Please design the front edge of the changing tray on a nursery chest. It keeps the mat in place, and it must also stiffen the front of the 18 mm top, which spans 928 mm between the chest's sides.

Heights are from the top's upper face, and widths from the chest's middle. The tray's two end pieces have their inner faces at ±464 mm and are 82 high. From each come a 34 mm cam bolt at height 24 and an 8 x 30 dowel at height 56, both 10 mm behind the end piece's front end. Three 4 mm wood screws come up through the top on that same line, at 0 and ±320, and reach 22 mm above it.

The edge must be at least 70 high. Half of an 11 kg child's weight, 55 N, may hang on it at mid-length, with under 1 mm of sag. The parent stands in front and sees that face. It is wiped clean, and comes off after a few years. We need 5,000 a year.

Stiffness decides the section. An 18 x 80 mm board on edge has a second moment of 768,000 mm⁴. As MDF at 2,500 N/mm² it sags 55 x 928³ / (48 x 2500 x 768,000) = 0.5 mm. Its 80 mm also clears the 70 asked for and stays 2 mm below the end pieces.

It is sawn to 928 mm from painted strip with R1 edges, so no long edge is sharp to the parent's arms. The ends need no finish, as the end pieces cover them.

The two cam bores, 15.25 mm wide and 34 mm from the ends, open toward the mat, which keeps the front face plain. They stop 4.5 mm short of it. Below, three 2.8 mm pilots run 23 mm up for the screws, so the rail can be unscrewed from underneath.

The part in OpenSCAD (millimetres):

```openscad
// Long rail, the front edge of the tray.
//
// The origin is in the rail's middle, 40 mm above the top's upper face; the parent stands at -Y, and the mat lies at +Y.

$fn = 96;

WIDTH = 964;
BOARD = 18;
EDGE_R = 1;
INNER_X = WIDTH / 2 - BOARD;
RAIL_H = 80;
RAIL_CAM_Z = 24;
RAIL_DOWEL_Z = 56;
SURROUND_X = [-320, 0, 320]; // screws from below hang the top on this rail
CAM_BORE = 15.25;
CAM_REACH = 34;
CAM_BELOW_AXIS = 4.5;
DOWEL_D = 8;
EDGE_DEEP = 20;
PILOT = 2.8;
LONG_SCREW = 40;
BOTH = [-1, 1];
EPS = 0.01;

// Bores into both ends of the rail, z above its lower edge.
module end_bores(z, depth) {
    for (s = BOTH)
        translate([s * INNER_X, 0, z - RAIL_H / 2])
            rotate([0, -s * 90, 0])
                translate([0, 0, -EPS])
                    cylinder(h = depth + EPS, d = DOWEL_D);
}

module rail() {
    rotate([90, 0, 90])
        linear_extrude(height = 2 * INNER_X, center = true)
            offset(r = EDGE_R)
                offset(delta = -EDGE_R)
                    square([BOARD, RAIL_H], center = true);
}

module cams() {
    for (s = BOTH)
        translate([s * (INNER_X - CAM_REACH), BOARD / 2 + EPS, RAIL_CAM_Z - RAIL_H / 2])
            rotate([90, 0, 0])
                cylinder(h = BOARD / 2 + CAM_BELOW_AXIS + EPS, d = CAM_BORE);
}

// the screws pass through the top board before they reach the rail
module pilots() {
    for (x = SURROUND_X)
        translate([x, 0, -RAIL_H / 2 - EPS])
            cylinder(h = LONG_SCREW + 1 - BOARD + EPS, d = PILOT);
}

difference() {
    rail();
    cams();
    end_bores(RAIL_CAM_Z, CAM_REACH);
    end_bores(RAIL_DOWEL_Z, EDGE_DEEP);
    pilots();
}
```
